A chuck's three jaws, at 90°, 210° and 330°, are drawn in and pushed out by this plunger as it moves 15 mm along the axis; 600 a year. Each jaw ends in a T-shaped wedge leaning inward by 10° toward the top, with a flange 20 wide and 8 thick on a neck 8 wide with 2 mm root radii and 8.5 long, behind which the jaw is 44.7 wide; measured from the plunger's top in its low position, the flange's inner face lies at 21.4 mm radius at 13.5 mm depth, and at 7 bar each wedge pulls with 10.5 kN. The plunger runs in a 77 mm bore with a floor at 21.5 mm and a 45 mm sealed bore below, slides round a fixed 25 mm sleeve that must be sealed, is bolted to a piston 49.5 mm down, and receives grease at 15°, 3 mm below its top when low and 18 mm when high.

Sliding under 10.5 kN a wedge needs a hard skin on a tough core, so the plunger is 16MnCr5: turned, T-slotted, case-hardened and ground.

The head is 21 mm high, which leaves 0.5 mm above the bore's floor. Three T-grooves follow the 10° slope. Their floors leave the head's underside at 22.7 mm radius, just outside the stem, so the sealing surface stays whole. At the top, 6.5 mm of wall remains to the sleeve's bore.

The lips are 8.2 mm thick at the top of the head. Each side of a groove is a half round of 8.2 mm, because a sharp corner would concentrate stress at the lip's root. I estimate 450 MPa there, still to be tested. Lead-ins under the lips help the wedges enter.

Two ring grooves in the bore, 3 and 18 mm down, are each fed by a drilling that meets the grease port at one end of the stroke, and further drillings lead from them to each wedge. Six M5 threads sit midway in the stem's 10 mm wall.

The model, in CadQuery:

```python
"""Wedge plunger. A head with three inclined T-grooves on a hollow stem. Origin: middle of its top."""

from math import cos, radians, sin, tan
import cadquery as cq


class HoleSize:
    def __init__(self, drill, depth, mouth=0, tap=0, pitch=0, tap_depth=0):
        self.drill, self.depth, self.mouth = drill, depth, mouth
        self.tap, self.pitch, self.tap_depth = tap, pitch, tap_depth


class Seal:
    def __init__(self, bore, cord, root, width):
        self.bore, self.cord, self.root, self.width = bore, cord, root, width


DRILL_POINT = 118
EDGE = 0.5
LEAD_IN, LEAD_IN_LENGTH = 0.8, 1.4  # where an O-ring enters
RUNNING_PLAY = 0.05
GAP = 0.3  # between faces that do not guide
SLEEVE_SEAL = Seal(24.7, 3.5, 30.9, 4.3)  # JIS B 2401 P25
FLANGE_H = 15
SPIGOT_H = 4.5
FACE_Z = 95  # the chuck's face, 20.5 above the plunger's top in its low position
JAW_ANGLES = (210, 90, 330)
SLOT_DEPTH = 34
WING_W = 45
HEAD_D = 77
STEM_D = 45
STROKE, WEDGE_ANGLE = 15, 10
WEDGE_RATIO = tan(radians(WEDGE_ANGLE))
WEDGE_R = 21.4  # inner face of the wedge, 13.5 below the plunger's top in its low position
WEDGE_W, WEDGE_T, NECK_W, NECK_T = 20, 8, 8, 8.5
NECK_R = 2
NECK_SLOT_W, GROOVE_W = NECK_W + 2 * NECK_R, WEDGE_W + 2 * GAP
WEDGE_LEAD = 1  # on the entering edges of wedges and lips
PISTON_Z = FLANGE_H + SPIGOT_H
PISTON_WEB_Z = 1.5
PISTON_WEB = 4
SOCKET_Z = PISTON_WEB_Z + PISTON_WEB
PISTON_SCREW_R, PISTON_SCREW_ANGLES = 17.5, range(0, 360, 60)
PLUNGER_H, HEAD_H, PLUNGER_SEAL_DEPTH = 49.5, 21, 32.5
PLUNGER_Z = PISTON_Z + SOCKET_Z + PLUNGER_H
GROOVE_Z = FACE_Z - SLOT_DEPTH - PLUNGER_Z
GROOVE_SIDE_D = 8.2  # each side of a T-groove is a reamed half round
GROOVE_SIDES = [(WEDGE_T / 2, side * GROOVE_W / 2) for side in (-1, 1)]
PISTON_SCREW_THREAD = HoleSize(4.2, 12, 5.4, 5, 0.8, 9.5)
SLEEVE_D = 25
NIPPLE_ANGLE = 15
GREASE_DEPTH = 23.5  # below the chuck's face; the plunger's head covers this level through the whole stroke
GREASE_D = 3
GREASE_RING = Seal(0, 0, SLEEVE_D + GREASE_D, GREASE_D)
GREASE_LEVELS = [FACE_Z - GREASE_DEPTH - PLUNGER_Z - lift for lift in (0, STROKE)]
RING_WAY = HoleSize(GREASE_D - 0.5, (HEAD_D - GREASE_RING.root) / 2 + EDGE)


def polar(radius, angle, z=0.0):
    return radius * cos(radians(angle)), radius * sin(radians(angle)), z


def ring_of(radius, angles, z=0.0):
    return [polar(radius, angle, z) for angle in angles]


def from_below(points):
    return [cq.Location(point, (1, 0, 0), 180) for point in points]


def on_rim(diameter, angle, z):
    """The mouth of a radial hole in a round wall, its z axis pointing outward."""
    return cq.Location((0, 0, 0), (0, 0, 1), angle) * cq.Location((diameter / 2, 0, z), (0, 1, 0), 90)


def wedge_plane(z):
    """Square to the wedge's slope, with x = 0 on the wedge's inner face."""
    slope = radians(WEDGE_ANGLE)
    return cq.Plane(origin=(WEDGE_R, 0, z), xDir=(cos(slope), 0, sin(slope)), normal=(-sin(slope), 0, cos(slope)))


def wedge_x(offset, z):
    """The radius, at z above the chuck's face, of a plane that lies offset behind the wedge's inner face."""
    return WEDGE_R + offset / cos(radians(WEDGE_ANGLE)) - (z + SLOT_DEPTH) * WEDGE_RATIO


def groove(seal, radius, z, way=1):
    """The four corners of an O-ring groove in a turned outline that runs up (1) or down (-1)."""
    first, last = z - way * seal.width / 2, z + way * seal.width / 2
    return [(radius, first), (seal.root / 2, first), (seal.root / 2, last), (radius, last)]


def turned(outline):
    """A solid of revolution about z from its (radius, z) corners."""
    return cq.Workplane("XZ").polyline(outline).close().revolve(360, (0, 0, 0), (0, 1, 0))


def drill(body, size, places):
    """Cuts a hole, with its mouth and thread, down the z axis of each place in the body."""
    core, wide = size.drill / 2, (size.tap or size.drill) / 2
    mouth = max(size.mouth / 2, wide)
    point = core / tan(radians(DRILL_POINT / 2))
    outline = [(0, 1.5), (mouth, 1.5)]
    if mouth > wide:
        outline += [(mouth, 0), (wide, wide - mouth)]
    if 0 < size.tap_depth < size.depth:
        outline += [(wide, -size.tap_depth), (core, -size.tap_depth), (core, -size.depth)]
    else:
        outline += [(wide, -size.depth)]
    cutter = turned(outline + [(0, -size.depth - point)]).val()
    for place in places:
        body = body.cut(cq.Workplane(obj=cutter.moved(place)))
    return body


RING_MOUTHS = [on_rim(HEAD_D - RUNNING_PLAY, angle, z) for z in GREASE_LEVELS for angle in (NIPPLE_ANGLE, *JAW_ANGLES)]
LIP_LEAD_R = wedge_x(WEDGE_T, PLUNGER_Z - HEAD_H - FACE_Z) - EDGE

head, stem, bore = (HEAD_D - RUNNING_PLAY) / 2, (STEM_D - RUNNING_PLAY) / 2, SLEEVE_D / 2
plunger = turned([
    (bore + EDGE, -PLUNGER_H), (stem - LEAD_IN, -PLUNGER_H), (stem, LEAD_IN_LENGTH - PLUNGER_H),
    (stem, -HEAD_H), (head - EDGE, -HEAD_H), (head, EDGE - HEAD_H), (head, -EDGE), (head - EDGE, 0),
    (bore + EDGE, 0), (bore, -EDGE), *[corner for z in GREASE_LEVELS for corner in groove(GREASE_RING, bore, z, -1)],
    *groove(SLEEVE_SEAL, bore, -PLUNGER_SEAL_DEPTH, -1), (bore, EDGE - PLUNGER_H),
])

# T-grooves; their round sides ease the stress at the lips' roots, by estimate 450 MPa at 7 bar with the jaws closed
t_groove = (
    cq.Workplane(wedge_plane(GROOVE_Z))
    .workplane(offset=-HEAD_H)
    .moveTo(WEDGE_T / 2, 0)
    .rect(WEDGE_T, GROOVE_W)
    .extrude(2 * HEAD_H)
    .moveTo((WEDGE_T + NECK_T) / 2, 0)
    .rect(WEDGE_T + NECK_T, NECK_SLOT_W)
    .extrude(2 * HEAD_H)
    .pushPoints(GROOVE_SIDES)
    .circle(GROOVE_SIDE_D / 2)
    .extrude(2 * HEAD_H)
    .moveTo(WEDGE_T + NECK_T - GAP + NECK_T / 2, 0)
    .rect(NECK_T, WING_W)
    .extrude(2 * HEAD_H)
)
for angle in JAW_ANGLES:
    plunger = plunger.cut(t_groove.rotate((0, 0, 0), (0, 0, 1), angle))

# Lead-ins under the lips
lead_ins = (
    cq.Workplane("XY", origin=(0, 0, -HEAD_H))
    .polarArray(LIP_LEAD_R, JAW_ANGLES[0], 360, len(JAW_ANGLES))
    .slot2D(GROOVE_W + 2 * (WEDGE_LEAD + EDGE), 2 * (WEDGE_LEAD + EDGE), 90)
    .extrude(WEDGE_LEAD + EDGE / 2, taper=45)
)
plunger = plunger.cut(lead_ins)
plunger = drill(plunger, RING_WAY, RING_MOUTHS)
plunger = drill(plunger, PISTON_SCREW_THREAD, from_below(ring_of(PISTON_SCREW_R, PISTON_SCREW_ANGLES, -PLUNGER_H)))

result = plunger
```
